Three padlock dials, 13.5 mm across and 6.6 mm apart on one axis, each need a click at every 36 degrees from a press of 1 to 2.5 N on the rim, all from one piece; the dials are 3.2 mm high, with ten lengthwise grooves 1.25 mm wide and 0.3 mm deep, one of which rests 18 degrees to the front of the line from the axis square to the housing's wall. That wall faces the dials 9.8 mm from the axis, at dial height only; between the dials, ribs 2.9 mm high end 9.5 mm from the axis, and the room is 16.9 mm long and 8.4 mm from front floor to rear floor, with 0.3 mm bevels in the corners. The dials are laid in from the front after this piece, the lock is unsealed against rain, and 200,000 a year must last 10,000 openings.

The gap between rib ends and wall suits a thin plate on edge, so the piece is one stamping from hard 301 stainless strip, 0.2 mm thick, made in a progressive die.

The plate is 16 mm long. Two flat tabs behind the ribs widen it to 7.8 mm, so it ends where the floors' corner bevels begin. From the rear edge three fingers, 2.8 mm wide, fold back toward the dials. Folding gives each a straight run of 3.2 mm to flex in a shallow room. All bends have an inner radius of 0.8 mm, four thicknesses.

Each finger ends in a nose of 1 mm outer radius, which rests on the lips of a 1.25 mm groove. It is formed to spring 0.9 mm further in than the groove lets it sit, and this preload gives the hold; I estimate 1.4 to 2.1 N, to be tested. For this the die folds each finger through 173 degrees, so that the free finger leans 7 degrees toward the dials, and the program draws it so. Folded through 180 degrees, the nose would reach only 0.25 mm further in than the groove lets it sit, and would hold with about 0.5 N, half the least press allowed. Beyond the nose the tip flares outward, so a dial coming from the front pushes the finger aside.

The part in FreeCAD (millimetres):

```python
"""Detent leaf, drawn free. Three fingers click into the dials' grooves; two flat tabs between them stand behind the ribs. The plate's front edge lies on y = 0 and its back on x = 0; the dials' axis stands along z at x = -9.8, y = 3.9, and the middle dial's mid-height is z = 0."""

from math import cos, radians, sin, sqrt

import FreeCAD as App
import Part
from FreeCAD import Vector

DIGITS = 10
PITCH = 6.6
DIAL_MID = 18.2
DIAL_D = 13.5
STEP = 360 / DIGITS
DIALS = [DIAL_MID + k * PITCH for k in (-1, 0, 1)]
GROOVE_W = 1.25
GROOVE_LIP = sqrt(DIAL_D**2 - GROOVE_W**2) / 2
LEAF_T = 0.2
LEAF_W = 7.8
LEAF_R = 0.8
LEAF_CORNER = 0.3
PLATE_W, FINGER_W, TAB_W, STUB, FOLD_FLAT = 6.8, 2.8, 2, 0.6, 0.3
NOSE_IN, NOSE_FLANK, NOSE_OUT, NOSE_TIP = 60, 0.8, 100, 1.2  # the flared tip is the ramp for the dial on its way in
PRESS = 0.25  # how much further in than the groove lets it sit the nose would reach on a finger folded through 180 degrees
LEAF_FREE = 7  # the fold stops this many degrees short of 180, so the free nose reaches 0.9 further in than the groove lets it sit
LEAF_L, BEND_R = 2 * PITCH + FINGER_W, LEAF_R + LEAF_T / 2
NOSE_AT = GROOVE_LIP + sqrt((LEAF_R + LEAF_T) ** 2 - GROOVE_W**2 / 4) - PRESS  # the nose presses into the groove half a step to the front of the line from the axis square to the wall
FINGER_L = PLATE_W - LEAF_W / 2 + NOSE_AT * sin(radians(STEP / 2)) - 2 * BEND_R * sin(radians(NOSE_IN)) - NOSE_FLANK * cos(radians(NOSE_IN))


def beside(at, heading, distance):
    """The point at a distance to the left of a heading."""
    return at + Vector(-sin(radians(heading)), cos(radians(heading)), 0) * distance


def finger_side(offset):
    """Start, middle and end of each bend, then the tip, at an offset to the left of the finger's centreline."""
    at, heading = Vector(-LEAF_T / 2, PLATE_W, 0), 90
    points = []
    for angle, length in ((90, FOLD_FLAT), (90 - LEAF_FREE, FINGER_L), (-NOSE_IN, NOSE_FLANK), (NOSE_OUT, NOSE_TIP)):
        turn = BEND_R if angle > 0 else -BEND_R
        centre = beside(at, heading, turn)
        points += [beside(centre, heading + part * angle, offset - turn) for part in (0, 0.5, 1)]
        heading += angle
        at = beside(centre, heading, -turn) + Vector(cos(radians(heading)), sin(radians(heading)), 0) * length
    return points + [beside(at, heading, offset)]


def finger():
    left = finger_side(LEAF_T / 2)
    right = finger_side(-LEAF_T / 2)[::-1]
    profile = []
    for i in range(0, len(left) - 1, 3):
        start, middle, end, straight = left[i : i + 4]
        profile += [Part.Arc(start, middle, end), Part.LineSegment(end, straight)]
    profile.append(Part.LineSegment(left[-1], right[0]))
    for i in range(0, len(right) - 1, 3):
        start, straight, middle, end = right[i : i + 4]
        profile += [Part.LineSegment(start, straight), Part.Arc(straight, middle, end)]
    profile.append(Part.LineSegment(right[-1], left[0]))
    face = Part.Face(Part.Wire([curve.toShape() for curve in profile]))
    return face.extrude(Vector(0, 0, FINGER_W)).translated(Vector(0, 0, -FINGER_W / 2))


comb = Part.makeBox(LEAF_T, PLATE_W - STUB, LEAF_L, Vector(-LEAF_T, 0, -LEAF_L / 2))
for count, length, width in ((2, LEAF_W, TAB_W), (3, PLATE_W, FINGER_W)):
    for i in range(count):
        z = (i - (count - 1) / 2) * PITCH
        comb = comb.fuse(Part.makeBox(LEAF_T, length, width, Vector(-LEAF_T, 0, z - width / 2)))
comb = comb.removeSplitter()

# roots and tips
corners = [
    edge
    for edge in comb.Edges
    if abs(edge.CenterOfMass.x + LEAF_T / 2) < 1e-4
    and min(abs(edge.CenterOfMass.y - y) for y in (PLATE_W - STUB, LEAF_W)) < 1e-4
]
result = comb.makeFillet(LEAF_CORNER, corners)
for z in DIALS:
    result = result.fuse(finger().translated(Vector(0, 0, z - DIAL_MID)))
result = result.removeSplitter()
Part.show(result)
```
